- In a walking exoskeleton each hip turns on an upright rotary actuator. This lower lever ties the actuator's shaft to the hip link and bears the weight. Six a year.
- Datum: the shaft's axis, and the lever's middle along it.
- Shaft end: 14.95 mm square with its corners turned to 20 mm diameter, two flats parallel to the hip link's face, 9.8 mm long, with an M8 end screw, head 17.8 mm.
- A thrust ring, 20.2 by 28 mm, presses on the side facing the actuator.
- Hip link: a flat face 35 mm from the axis. At the lever's middle it has a 6 mm dowel and M5 threads 26 mm to each side. 18 mm towards the actuator it has two countersunk 6.6 mm holes, 13 mm to each side.
- The actuator's block, 70 by 42 mm with 6 mm corners, swings 15.5 degrees each way over that face. A stop begins 26.5 mm from the lever's middle.
- Loads in one-legged stance: 1,300 N along the axis, away from the actuator, and 4.2 kN sideways. Drive torque: 115 N·m.

The axial push is the awkward load. It acts 35 mm above the link and tips the lever with 1,300 × 0.035 = 45 N·m. On a plain 10 mm foot the two M5 screws would have a 5 mm arm and take 4.5 kN each. I add a toe under the actuator, 20 mm long and 44 wide, with two M6 threads. Their arm is 23 mm, so they need about 1 kN each.

The toe is 6 mm high. Its top lies 29 mm from the axis, and the swinging block's corner comes down to 28.2. It ends 1.5 mm short of the stop.

Above the foot, two legs beside a window join the 28 mm hub. They are 17.5 mm wide together at the narrowest and 10 thick, and the axial load bends them with about 110 MPa. The dowel takes the side load at about 150 MPa of shear.

42CrMo4 is milled with a pilot bore, the 15 mm square is broached, and the piece is hardened to 38 HRC for the square's corners. Zinc keeps off rust. It would also close the dowel's 0.01 mm of play, so the 6.02 mm hole is reamed after hardening and plugged for plating.

The part in FreeCAD (millimetres):

```python
"""Yaw thrust lever. The upright shaft lies along x here, with the actuator towards -x; the hip link's face is z = -35."""

from math import cos, radians, sin, sqrt, tan

import FreeCAD as App
import Part
from FreeCAD import Vector

CLEAR = {3: 3.4, 4: 4.5, 5: 5.5, 6: 6.6, 8: 9}
LEVER_PIN = 6
PIN_FIT = 0.02
SQUARE = 15
LEVER = 10
LEVER_HUB = 14
LEVER_DROP = 35
LEVER_FOOT = 8
LEVER_SCREW_Y = 26
LEVER_OUTLINE = [(13.9, 1.5), (17, -27, 3.2), (31, -27, 1.5), (31, -35)]
LEVER_WINDOW = [(5.5, -15, 3.2), (9, -28, 3.2)]
LEVER_TOE, LEVER_TOE_SCREWS = (20, 44, 6), [(-18, -13), (-18, 13)]


def polar(radius, angle):
    return radius * cos(radians(angle)), radius * sin(radians(angle))


def both_sides(half):
    """A whole outline from the half that lies at positive u."""
    return [*half, *[(-u, *rest) for u, *rest in reversed(half)]]


def outline(start, corners):
    """A face at x = start through the corners, rounded where a corner has a radius. Its u and v are y and z."""
    points = [Vector(start, c[0], c[1]) for c in corners]
    turns = []
    for k, (corner, point) in enumerate(zip(corners, points)):
        back = (points[k - 1] - point).normalize()
        on = (points[(k + 1) % len(points)] - point).normalize()
        radius, half = corner[2] if len(corner) > 2 else 0, back.getAngle(on) / 2
        crown = point + (back + on).normalize() * (radius / sin(half) - radius) if radius else None
        turns.append((point + back * (radius / tan(half)), crown, point + on * (radius / tan(half))))
    edges = []
    for k, (first, crown, last) in enumerate(turns):
        edges.append(Part.LineSegment(turns[k - 1][2], first).toShape())
        if crown is not None:
            edges.append(Part.Arc(first, crown, last).toShape())
    return Part.Face(Part.Wire(edges))


def along_x(start, end, corners):
    """Extrudes an outline from start to end on x."""
    return outline(start, corners).extrude(Vector(end - start, 0, 0))


def holes(start, end, diameter, at=((0, 0),)):
    """Cylinders from start to end on z, to be cut away."""
    return [Part.makeCylinder(diameter / 2, end - start, Vector(x, y, start)) for x, y in at]


def square_hole(clocking):
    """Corners of the hole for the shaft's square. At a clocking of 0, as here, two flats lie parallel to the link's face."""
    return [(*polar(SQUARE / sqrt(2), 45 - clocking + 90 * k), 0.8) for k in range(4)]


def make_lever(clocking):
    # The hub's seam is turned to -z, inside the lever
    hub = Part.makeCylinder(LEVER_HUB, LEVER, Vector(0, 0, -LEVER / 2)).rotated(Vector(0, 0, 0), Vector(0, 1, 0), 90)
    lever = along_x(-LEVER / 2, LEVER / 2, both_sides(LEVER_OUTLINE)).fuse(hub).removeSplitter()
    return lever.cut([
        along_x(-LEVER / 2, LEVER / 2, square_hole(clocking)),
        along_x(-LEVER / 2, LEVER / 2, both_sides(LEVER_WINDOW)),
        *holes(-LEVER_DROP, LEVER_FOOT - LEVER_DROP, CLEAR[5], [(0, s * LEVER_SCREW_Y) for s in (-1, 1)]),
        *holes(-LEVER_DROP, LEVER_FOOT - LEVER_DROP, LEVER_PIN + PIN_FIT),
    ])


(length, width, height), plain = LEVER_TOE, make_lever(0)
toe = Part.makeBox(length, width, height, Vector(-LEVER / 2 - length, -width / 2, -LEVER_DROP))
lever = plain.fuse(toe).removeSplitter()
lever = lever.cut(holes(-LEVER_DROP, height - LEVER_DROP, 6, LEVER_TOE_SCREWS))

result = lever
Part.show(result)
```
